- Covers a heated trough while a sleeve shrinks over a fibre joint, and keeps the heat in. Opened with one finger for every joint.
- Datum: top of the heater body z = 0, fibre along x at y = 0, middle x = 0 (mm).
- Trough: 62 long, 6.1 wide, 0.8 proud, near 200 °C. The sleeve in it reaches z = 2.3, and the fibre leaves at both ends at z = 0.
- Hinge: 2 mm pins along x at y = 6.5, z = 2.4 enter from both ends, tips at x = ±25.6. The lugs that hold them stand 66.7 apart.
- Body: front edge at y = -9, 3 mm magnet flush at x = 0, y = -6.8. The lid needs a partner, 3 x 2.
- A wall stands at y = -11.5, too close for a finger in front of the lid.
- 2,500 a year.

PPSU holds its shape close to 200 °C and moulds into thin walls, so the lid is one moulding of it, 66 mm long, with the hinge holes drilled afterwards.

The underside is hollowed to leave a 1.5 mm roof. The middle pocket, 63 x 8.6 mm and 2.9 mm deep, clears the trough on all sides and the sleeve by 0.6 mm, so neither touches the lid. Further pockets keep the walls thin but leave a solid patch for the magnet. A slot 3 mm wide and 1 mm high lets the fibre out at each end.

As a finger cannot reach the front edge, a fin 30 mm long and 8 mm high stands above the hinge, and pushing it back opens the lid. The rear lower corner is rounded about the hinge so that it can turn. The upper one then meets the body and stops the lid just past upright.

The part in FreeCAD (millimetres):

```python
"""Heater lid."""

import math

import FreeCAD as App
import Part
from FreeCAD import Vector

KNUCKLE = 2
LID_HINGE = (6.5, 2.4)
FIN, FIN_HEIGHT = 1.6, 8  # a fingertip pushes it back to open a lid
TROUGH_LENGTH = 62
HOOD_HALF, HOOD_MAGNET = 33, (0, -6.8)


def block(width, length, height, radius, draft=1):
    """A round-cornered block on z = 0 that narrows by its draft; it hangs down if the height is negative."""
    x, y = width / 2, length / 2
    inset = abs(height) * math.tan(math.radians(draft))
    # a wedge narrows along its y, which is then turned to z
    solid = Part.makeWedge(-x, 0, -y, inset - y, inset - x, x, abs(height), y, y - inset, x - inset)
    solid = solid.rotated(Vector(0, 0, 0), Vector(1, 0, 0), -90 if height < 0 else 90)
    corners = [edge for edge in solid.Edges if edge.BoundBox.ZLength > abs(height) / 2]
    return solid.makeFillet(radius, corners)


def hole(at, along, d, depth):
    """A plain hole, with its drill point."""
    r = d / 2
    point = Part.makeCone(r, 0, 0.6 * r, at + along * depth, along)
    return Part.makeCylinder(r, depth, at, along).fuse(point)


LID_BACK, LID_TOP = LID_HINGE[0] + KNUCKLE, LID_HINGE[1] + KNUCKLE
HOOD_HOLES = [hole(Vector(way * HOOD_HALF, *LID_HINGE), Vector(-way, 0, 0), 2.1, 9) for way in (-1, 1)]

profile = [(LID_BACK, LID_TOP), (-10.5, LID_TOP), (-10.4, 2.8), (-9, 2.8), (-8.9, 0), (3.5, 0),
           (4.1, LID_HINGE[1] - KNUCKLE), (LID_BACK - 0.05, LID_HINGE[1] - KNUCKLE)]
outline = Part.makePolygon([Vector(-HOOD_HALF, y, z) for y, z in profile + profile[:1]])
lid = Part.Face(outline).extrude(Vector(2 * HOOD_HALF, 0, 0))
corner = Vector(0, LID_BACK - 0.05, LID_HINGE[1] - KNUCKLE)
knuckle_edge = min(lid.Edges, key=lambda edge: edge.CenterOfMass.distanceToPoint(corner))
lid = lid.makeFillet(KNUCKLE, [knuckle_edge])
lid = lid.common(block(2 * HOOD_HALF, 30, -LID_TOP, 1).translated(Vector(0, 0, LID_TOP)))

for x, y, width, length in ((0, -0.2, TROUGH_LENGTH + 1, 8.6), (-17, -5, 28, 5), (17, -5, 28, 5), (0, 5, 44, 4)):
    lid = lid.cut(block(width, length, LID_TOP - 1.5, 0.8, 2).translated(Vector(x, y, 0)))
lid = lid.cut(block(2 * HOOD_HALF + 4, 3, 1, 0.5, 10))

lid = lid.fuse(block(30, FIN, FIN_HEIGHT, 0.6).translated(Vector(0, LID_HINGE[0], LID_TOP)))
lid = lid.cut(Part.makeCylinder(1.55, 2, Vector(*HOOD_MAGNET, 0)))
for cutter in HOOD_HOLES:
    lid = lid.cut(cutter)

result = lid.removeSplitter()
Part.show(result)
```
